Design the holder for the lower end of a robot's cable harness. The harness twists above it as the robot turns, so this end must stand still.

Datum: the robot's turning axis at floor level; x forward, y left, z up, in mm.

- It hangs from a cast web whose underside is at z 90, with M6 threads at x -112, y -17 and 5.
- It holds a split clamping frame 146 wide, 24 high and 17 thick, centred at y -6, z 15. The frame's rear face lies at x -88.
- The frame is held by M5 screws at y -71.5 and 59.5, z 15, put in from the front.
- Nine cables pass through the frame along x, in a row 114 wide. They arrive with plugs fitted and are laid in from below while the base is on a stand.
- Loads: 50 N in any direction at the frame, and 5 N m about the vertical.
- Stay behind x -88 and off the floor. We need 400 a year.

Cables with plugs on can't be threaded through a closed hole, so the upright ends in a fork that is open at the bottom. The opening is 116 mm wide, 1 mm more than the cable row at each side, and 24 mm deep. Two 15 mm ears beside it have M5 threads for the frame.

One piece of 5 mm S235, laser cut and folded once, gives foot and upright. The foot reaches 35 mm back from the frame's face and has two 6.6 mm holes. The upright is 44 mm wide and flares to 146 mm above the ears; it ends 3 mm over the floor.

A 50 N pull along the cables bends the foot most at its two holes, with 50 × 75 / 128 = 29 MPa. The 5 N m twist gives the upright about 5,000 / 367 = 14 MPa. Both are far below 235 MPa, and the thickness also gives M5 six turns.

The part in OpenSCAD (millimetres):

```openscad
// Floor bracket, drawn upside down: x points forward, y to the right and z down.
//
// The origin is the middle of the foot's rear edge, on the face that meets the web: x -123, y -6, z 90 from the brief's datum.

$fn = 96;
eps = 0.01;

CLEAR_M6 = 6.6;
WEB_LOW = 90;
FRAME_Z = 15;  // the floor cable frame's row
CABLE_D = [11, 7, 11, 7, 14, 10, 6, 16, 8];  // J1 power, J1 encoder, J2 power, J2 encoder, arm power, arm signal, gas, weld, feeder
ROW_RIM = 12;
WAY_WEB = 3;
FORK_EAR = 15;
FORK_PLAY = 1;

// the bracket under the web: front of its upright, width and end of its foot
FLOOR_SHEET = 5;
FLOOR_X = -88;
FLOOR_FOOT = [44, -123];
FLOOR_SCREWS = [for (y = [-11, 11]) [-112, y]];  // y from the middle of the frame

function sum(v, i = 0) = i < len(v) ? v[i] + sum(v, i + 1) : 0;

// Length, bottom and top of the slim frame
long = sum(CABLE_D) + (len(CABLE_D) - 1) * WAY_WEB + 2 * (FORK_PLAY + FORK_EAR);
low = FRAME_Z - ROW_RIM;
high = FRAME_Z + ROW_RIM;

// Legs are measured to the corners of the outside face; inside radius t
t = FLOOR_SHEET;
foot = FLOOR_FOOT[0];
toe = FLOOR_FOOT[1];
depth = FLOOR_X - toe;
height = WEB_LOW - low;
root = height - (high - low);
gap = long / 2 - FORK_EAR;

function unit(v) = v / norm(v);

// The corner at p, between its neighbours, rounded by r
function corner(before, p, after, r) =
    r == 0 ? [p] :
    let (a = unit(before - p),
         b = unit(after - p),
         half = acos(a * b) / 2,
         centre = p + unit(a + b) * r / sin(half),
         from = p + a * r / tan(half) - centre,
         start = atan2(from[1], from[0]),
         sweep = (cross(-a, b) > 0 ? 1 : -1) * (180 - 2 * half),
         steps = ceil($fn * abs(sweep) / 360))
    [for (i = [0:steps])
        centre + r * [cos(start + sweep * i / steps), sin(start + sweep * i / steps)]];

// Corners are [u, v, radius]
module outline(points) {
    n = len(points);
    xy = [for (p = points) [p[0], p[1]]];
    polygon([for (k = [0:n - 1])
        each corner(xy[(k + n - 1) % n], xy[k], xy[(k + 1) % n], points[k][2])]);
}

// The bent sheet, seen from the side
module section() {
    outline([
        [-eps, 0, 0],
        [depth, 0, 2 * t],
        [depth, height + eps, 0],
        [depth - t, height + eps, 0],
        [depth - t, t, t],
        [-eps, t, 0]
    ]);
}

// The foot from above; the upright in front of it is left at full width
module plan() {
    side = [
        [0, foot / 2, 4],
        [depth - 2 * t, foot / 2, 0],
        [depth - 2 * t, long / 2 + 1, 0],
        [depth + 1, long / 2 + 1, 0]
    ];
    outline(concat(
        [for (p = side) [p[0], -p[1], p[2]]],
        [for (i = [len(side) - 1:-1:0]) side[i]]
    ));
}

// An upright that ends in a fork: the harness is laid in from the open end, with its plugs on
module fork() {
    side = [
        [foot / 2, -1, 0],
        [foot / 2, root - 2 * FORK_EAR, 6],
        [long / 2, root - FORK_EAR, 6],
        [long / 2, height, 3],
        [gap, height, 3],
        [gap, root, 3]
    ];
    outline(concat(
        side,
        [for (i = [len(side) - 1:-1:0]) [-side[i][0], side[i][1], side[i][2]]]
    ));
}

module forked_bracket() {
    difference() {
        intersection() {
            rotate([90, 0, 0])
                linear_extrude(long + 2, center = true)
                    section();
            translate([0, 0, -1])
                linear_extrude(height + 2)
                    plan();
            translate([-1, 0, 0])
                rotate([90, 0, 90])
                    linear_extrude(depth + 2)
                        fork();
        }

        // screws through the foot
        for (p = FLOOR_SCREWS)
            translate([p[0] - toe, p[1], -eps])
                cylinder(d = CLEAR_M6, h = t + 2 * eps);

        // screws through the ears
        for (side = [-1, 1])
            translate([depth - t - eps, side * (long - FORK_EAR) / 2, (root + height) / 2])
                rotate([0, 90, 0])
                    cylinder(d = 5, h = t + 2 * eps);
    }
}

forked_bracket();
```
